- Closes a 10 mm round opening in the front plate of an outdoor robot; it comes off for access.
- Datum: the opening's centre, on the plate's outer face.
- The plate is 2 mm aluminium, flat, with four M2.5 threads at x = ±7.5 and y = ±6.5 mm.
- The screws have button heads 4.7 mm across.
- Nothing loads it beyond splashes, grit and a careless hand.
- Free area around the opening: 40 × 40 mm.
- Quantity: 20 a year.

Twenty small covers a year suit a laser-cut blank with no further shaping, nested in the waste of a larger sheet. I use 2 mm 5052 aluminium, which resists weather and takes powder coat. It is stiff enough to lie flat between screws 15 mm apart.

The outline is 22 × 20 mm. It laps the opening by at least 5 mm all round and leaves 3.5 mm from each screw's centre to the edge, so the 4.7 mm heads sit wholly on the cover. The corners have a 2.5 mm radius, so the coat doesn't thin on a sharp point.

Four 2.9 mm holes clear the M2.5 screws and leave 0.2 mm each way for the coat and the threads' positions. There is no seal: the joint is metal to metal and keeps out splashes and grit, not standing water.

The model, in FreeCAD:

```python
"""Port cover."""

import FreeCAD as App
import Part
from FreeCAD import Vector

PANEL_T = 2
PORT_COVER = (22, 20)
PORT_PITCH = (15, 13)
CLEAR = {2.5: 2.9, 3: 3.4, 4: 4.5, 5: 5.5, 6: 6.6, 8: 9}


def corners_of(w, h):
    return [(x * w / 2, y * h / 2) for x in (-1, 1) for y in (-1, 1)]


size = PORT_COVER
pitch = PORT_PITCH
screw = 2.5

w, h = size
panel = Part.makeBox(w, h, PANEL_T, Vector(-w / 2, -h / 2, 0))
upright = [e for e in panel.Edges if abs(e.CenterOfMass.z - PANEL_T / 2) < 1e-6]
panel = panel.makeFillet(screw, upright)

holes = [Part.makeCylinder(CLEAR[screw] / 2, PANEL_T, Vector(x, y, 0)) for x, y in corners_of(*pitch)]

result = panel.cut(holes)
Part.show(result)
```
